- Joins a camera pod to the end of a tilting shaft, one at each side of an outdoor pan-tilt head.
- Datum: the plane where the shaft leaves its bearing; distances run outward.
- Shaft: 20 mm, hollow, ends at 24, with a flat centred at 19.5. Its bore must stay open for cables.
- A 24 mm lip seal fills 0 to 4; the head's housing ends at 4.
- Pod wall: from 12 to 15, with a 46 mm hole and four 4.5 mm holes on a 56 mm circle, at 45 degrees to the shaft's flat. Inside, the wall is flat over 80 mm.
- End stop: a curved slot in the housing, 20 mm from the axis, 4 mm wide and 3.5 deep, takes a 3 mm pin that this part holds in line with the shaft's flat.
- Torque: 9 N m at the most, also against the stop.
- Rain outside, dry inside the pod; 200 a year.

All the mating faces are round and share one axis, so the flange is turned from 6061 bar. The steps follow the neighbours outward:

- a 24 mm nose for the seal, 5 long, hard anodised and left unpainted because the lip rubs on it;
- a 45.9 mm body through the pod's wall, which starts 1 mm clear of the housing;
- a 66 mm shoulder, 9 thick, that bears on the wall from inside.

A shoulder inside the wall lets the screws come from outside into four M4 threads. Each takes 9/(4 x 0.028) = 80 N from the torque. Fitted dry, the flange lets rain in: the gap round the body and the four threads, which run right through, lead into the pod. So the shoulder is bedded on the wall in silicone, all round the hole and the screws, and the screws are set in medium thread locker, which fills their threads. The silicone is a neutral-curing one, since the acid kind attacks aluminium; whenever the flange is taken off the wall, both are renewed.

The bore is 20.04 mm, so the flange slides on the shaft. An M5 thread in the shoulder takes a set screw onto the shaft's flat; its hold at 9 N m is to be tested.

The stop pin sits in a reamed hole 2.98 wide and 8 deep. Against the stop it carries 9/0.020 = 450 N, 64 MPa in shear. Bending is worse: a pin 12 long reaches 3 into the slot, so the force acts 2.5 from the hole and makes 450 x 2.5/2.65 = 425 MPa. The pin must be a hardened dowel.

The model, in FreeCAD:

```python
"""Pod flange."""

import math
import FreeCAD as App
import Part
from FreeCAD import Vector

Y = Vector(0, 1, 0)
Z = Vector(0, 0, 1)
LEAD_IN = 0.5
PIN_GRIP = 0.02  # by which a dowel's hole is reamed under, in the piece that keeps it
SLIP = 0.04  # play on the shaft, added to the bore
SHAFT_D = 20
SEAL_LAND = 24
TILT_STOP_R = 20
TILT_STOP_PIN = 3
POD = 100
POD_WALL = 3
POD_X = 129
POD_FLANGE_X, POD_FLANGE_D, POD_FLANGE_CIRCLE, POD_SET_SCREW, TILT_SHAFT = 67, 46, 56, 19.5, 182


def polar(radius, angle):
    return radius * math.cos(math.radians(angle)), radius * math.sin(math.radians(angle))


def circle_of(diameter, count, z=0, start=0):
    """Points evenly spaced on a bolt circle."""
    return [Vector(*polar(diameter / 2, start + 360 * k / count), z) for k in range(count)]


def turned(*corners):
    """Half section of a round piece, from (diameter, z) or (diameter, z, chamfer)."""
    spots, points = [Vector(c[0] / 2, 0, c[1]) for c in corners], []
    for k, corner in enumerate(corners):
        neighbours = (spots[k - 1], spots[(k + 1) % len(spots)])
        points += [spots[k] + (n - spots[k]).normalize() * corner[2] for n in neighbours] if len(corner) > 2 else [spots[k]]
    return Part.Face(Part.makePolygon(points + [points[0]]))


def holes(points, way, diameter, depth):
    return [Part.makeCylinder(diameter / 2, depth, p, way) for p in points]


POD_INSIDE = POD_X - POD / 2 + POD_WALL - POD_FLANGE_X

end = TILT_SHAFT / 2 - POD_FLANGE_X
flange = turned((SHAFT_D + SLIP, 0, 0.3), (SEAL_LAND, 0, LEAD_IN), (SEAL_LAND, 5), (POD_FLANGE_D - 0.1, 5, LEAD_IN), (POD_FLANGE_D - 0.1, POD_INSIDE),
                (66, POD_INSIDE, 0.3), (66, end, LEAD_IN), (SHAFT_D + SLIP, end, LEAD_IN)).revolve(Vector(0, 0, 0), Z, 360)
# Against rain the shoulder is bedded on the pod's wall in silicone, and the screws in these open threads are set in thread locker
cutters = holes(circle_of(POD_FLANGE_CIRCLE, 4, end, 45), -Z, 4, end - POD_INSIDE)
cutters += holes([Vector(0, 0, POD_SET_SCREW)], Y, 5, 40)
cutters += holes([Vector(0, TILT_STOP_R, 5)], Z, TILT_STOP_PIN - PIN_GRIP, 8)

result = flange.cut(cutters)
Part.show(result)
```
